Rear tyre for a light table-top car, 40,000 a year. The wheel rolls freely and is not driven.

The hub is hard plastic, 8 mm wide. Its seat is 17 mm in diameter at both edges and rises at 1 degree towards the middle. A bead stands there, 2.6 mm wide at the foot, 0.9 at the crest and 18 mm across. Pupils put the tyre on with their fingers, and it must neither slip nor come off; there is no glue.

The axle should ride between 11 and 12 mm above the table. The hub's inner face is 5 mm from the car's side, so the tyre should not spread far beyond it. A hand on the car can load one wheel with 31 N. Tables are smooth and dry, and the tyre should not mark them or clatter.

Fitting by finger and holding without glue both call for stretch, so I mould the tyre in natural rubber.

The bore follows the hub's seat and bead but is 0.4 mm smaller in diameter, 16.6 mm at the edges. Seated, it stays stretched by 0.4/16.6 = 2.4 %, which gives the grip. Its edge has to open to 18 mm to pass the bead, about 8 %, which is easy by hand. The groove inside then sits on the bead and keeps the tyre from walking sideways.

The outside is moulded at 23 mm and grows to about 23.3 when the hub stretches the bore to 17, so the axle rides at about 11.6 mm, within the 11 to 12 asked for. The rubber is 3.2 mm thick at the edges and 2.7 over the bead, enough to soften the rolling. At 8 mm wide it ends level with the hub.

The shoulders are rounded to 1.2 mm. Three tread grooves, 0.4 mm wide and only 0.15 deep, pull out of the mould without trouble.

The part in build123d (millimetres):

```python
"""Tyre."""

import math
from build123d import *

TYRE_D, TYRE_W, SHOULDER_R = 23, 8, 1.2
GROOVES, GROOVE_PITCH, GROOVE_W, GROOVE_DEPTH = 3, 1.7, 0.4, 0.15  # tread
RIM_D = 17
BEAD_H, BEAD_W, BEAD_CREST = 0.5, 2.6, 0.9  # keeps the tyre on
TYRE_STRETCH = 0.4  # the tyre's bore is moulded so much smaller than the rim
DRAFT = 1


def rim_seat():
    """The seat of the tyre, from the wheel's inner face to its outer one: it falls away from the bead to both sides."""
    r, mid, fall = RIM_D / 2, TYRE_W / 2, (TYRE_W - BEAD_W) / 2 * math.tan(math.radians(DRAFT))
    return [(r, 0), (r + fall, mid - BEAD_W / 2), (r + BEAD_H, mid - BEAD_CREST / 2), (r + BEAD_H, mid + BEAD_CREST / 2), (r + fall, mid + BEAD_W / 2), (r, TYRE_W)]


with BuildPart() as tyre:
    with BuildSketch(Plane.XZ) as section:
        Polygon((TYRE_D / 2, 0), (TYRE_D / 2, TYRE_W), *[(r - TYRE_STRETCH / 2, z) for r, z in rim_seat()[::-1]], align=None)
        fillet(section.vertices().group_by(Axis.X)[-1], SHOULDER_R)
        with Locations((TYRE_D / 2, TYRE_W / 2)), GridLocations(0, GROOVE_PITCH, 1, GROOVES):
            Rectangle(2 * GROOVE_DEPTH, GROOVE_W, mode=Mode.SUBTRACT)
    revolve(axis=Axis.Z)

result = tyre.part
```
